Each digit of an air-driven glove starts at an anchor that holds the air inlet and passes the drive's thrust to a sewn foot. Design that anchor.

Datum: its front face, on the foot's underside; y points to the fingertip.

- The foot's deck is at z = 2.4 mm, from y = 0 to -16. Across it at y = -8 runs a T-rail, 10 mm long: stem 7 mm, head 9.4 mm wide from z = 3.6 to 4.8. The anchor slides on sideways.
- Two catches on the foot stand 0.5 mm above the deck along its last 2.2 mm, outside x = ±5.1. The one at +x is on a springy arm, and gives way as the anchor slides on from that side.
- Inlet nipple of ABS, to be bonded in, on the axis z = 13: an 8 mm head at the front, inside a rubber cuff with a 0.7 mm wall, to be clamped airtight; ribs of 8.6 mm; a shoulder at y = -14.4, with a 5 mm neck behind it.
- Thrust on that axis: 12.9 N rearward, 7.7 N forward.
- 150,000 a year.

Thrust at z = 13 tips the anchor about the rear edge of the deck: 12.9 x 10.6 = 137 N mm, or some 11 N on the front lip of the T-groove, 12 mm away. That lip is 1.1 mm thick and bends at about 7 MPa, light work for ABS.

At this volume it is injection moulded. A frame open at both sides lets the two mould halves core it and form the groove, and two pins make the bores. Front, rear and top walls are 1.6 mm. The floor is 1.5 mm over the groove but solid at both ends of it, 3.2 x 4 mm, which will sink a little and sets the cooling time. The frame is 16 mm long, 16.4 mm wide and tops out at z = 22.

The front bore of 9.1 mm leaves 0.55 mm for the 0.7 mm cuff, so it seals by a fifth of squeeze, and still lets the 8.6 mm ribs through. The rear hole is 5.2 mm and stops the shoulder, which takes the rearward thrust. Forward, the nipple is held by its bond: the neck is cemented into the hole, and 7.7 N on 5 x 3.14 x 1.6 = 25 mm² is 0.3 MPa, little for bonded ABS. The groove has 0.1 mm of play a side; two rebates at the rear take the catches.

The model, in FreeCAD:

```python
"""Root block. A frame, open at both sides, that anchors the inlet and slides over the rail of its foot; its front is at y = 0."""

import math

import FreeCAD as App
import Part
from FreeCAD import Vector

AXIS_H = 13  # the inlet's axis over the foot's underside
PLAY, CEMENT = 0.1, 0.2  # of a piece on its rail or peg, and of a bonded seat
CLIP_FOOT = 10
SILL_H = 6.4
SEAT_H = 2.4
ROOT_STEM = 7
RAIL_T = 1.2
BEAD_H = 0.5
BLOCK_W, BLOCK_L, BLOCK_H, BLOCK_WALL = 16.4, 16, 22, 1.6
LATCH_W = 2.2
STEM_NECK_D = 5
BLOCK_BORE = 9.1
DRAFT = 1


def rail_section(stem, play=0.0, inset=0.0):
    """Corners (y, z) of the groove that slides over a T-rail, from front to rear; the draft widens it by inset."""
    neck = stem / 2 + play + inset
    head = stem / 2 + RAIL_T + play + inset
    bottom = SEAT_H + inset
    ledge = SEAT_H + RAIL_T - play - inset
    top = SEAT_H + 2 * RAIL_T + play + inset
    half = [(neck, bottom), (neck, ledge), (head, ledge), (head, top)]
    return half + [(-y, z) for y, z in reversed(half)]


def side(x):
    """The block's outline and its window at x, both drafted from the middle plane."""
    inset = abs(x) * math.tan(math.radians(DRAFT * 0.6))
    front, rear = -inset, inset - BLOCK_L
    bottom, top = SEAT_H + inset, BLOCK_H - inset
    r = 1.2 - inset
    k = r * (1 - math.sqrt(0.5))

    corners = [(front, top - r), (front, bottom)]
    corners += [(y - BLOCK_L / 2, z) for y, z in rail_section(ROOT_STEM, PLAY, inset)]
    corners += [(rear, bottom), (rear, top - r)]
    edges = Part.makePolygon([Vector(x, y, z) for y, z in corners]).Edges
    edges += [
        Part.Arc(Vector(x, rear, top - r), Vector(x, rear + k, top - k), Vector(x, rear + r, top)).toShape(),
        Part.LineSegment(Vector(x, rear + r, top), Vector(x, front - r, top)).toShape(),
        Part.Arc(Vector(x, front - r, top), Vector(x, front - k, top - k), Vector(x, front, top - r)).toShape(),
    ]

    y0, y1 = BLOCK_WALL - BLOCK_L - inset, inset - BLOCK_WALL
    z0, z1 = SILL_H - inset, BLOCK_H - BLOCK_WALL + inset
    window = [(y0, z0), (y1, z0), (y1, z1), (y0, z1), (y0, z0)]
    return Part.Wire(edges), Part.makePolygon([Vector(x, y, z) for y, z in window])


def block_half(x):
    """The half of the frame between the middle plane and x."""
    outline, window = [Part.makeLoft([inner, outer], True, True) for inner, outer in zip(side(0), side(x))]
    return outline.cut(window)


def block_bore(front):
    """The bore in the root block's front wall that clamps the rubber cuff, or the seat of the nipple's neck in its rear wall."""
    r, stem = BLOCK_BORE / 2, (STEM_NECK_D + CEMENT) / 2
    along = Vector(0, 1, 0)
    if not front:
        return Part.makeCylinder(stem, BLOCK_WALL + 2, Vector(0, -BLOCK_L - 1, AXIS_H), along)
    start = -BLOCK_WALL - 1  # inside the window
    clamp = Part.makeCylinder(r, -0.4 - start, Vector(0, start, AXIS_H), along)
    bevel = Part.makeCone(r, r + 0.3, 0.3, Vector(0, -0.4, AXIS_H), along)
    mouth = Part.makeCylinder(r + 0.3, 1.1, Vector(0, -0.1, AXIS_H), along)
    return clamp.multiFuse([bevel, mouth])


block = block_half(BLOCK_W / 2).fuse(block_half(-BLOCK_W / 2)).removeSplitter()
block = block.cut(block_bore(True)).cut(block_bore(False))

# rebates for the foot's catches
length, width, height = BLOCK_W - CLIP_FOOT, 2 * (LATCH_W + 0.3), 2 * (BEAD_H + 0.3)
for x in (-BLOCK_W / 2, BLOCK_W / 2):
    corner = Vector(x - length / 2, -BLOCK_L - width / 2, SEAT_H - height / 2)
    block = block.cut(Part.makeBox(length, width, height, corner))

result = block.removeSplitter()
Part.show(result)
```
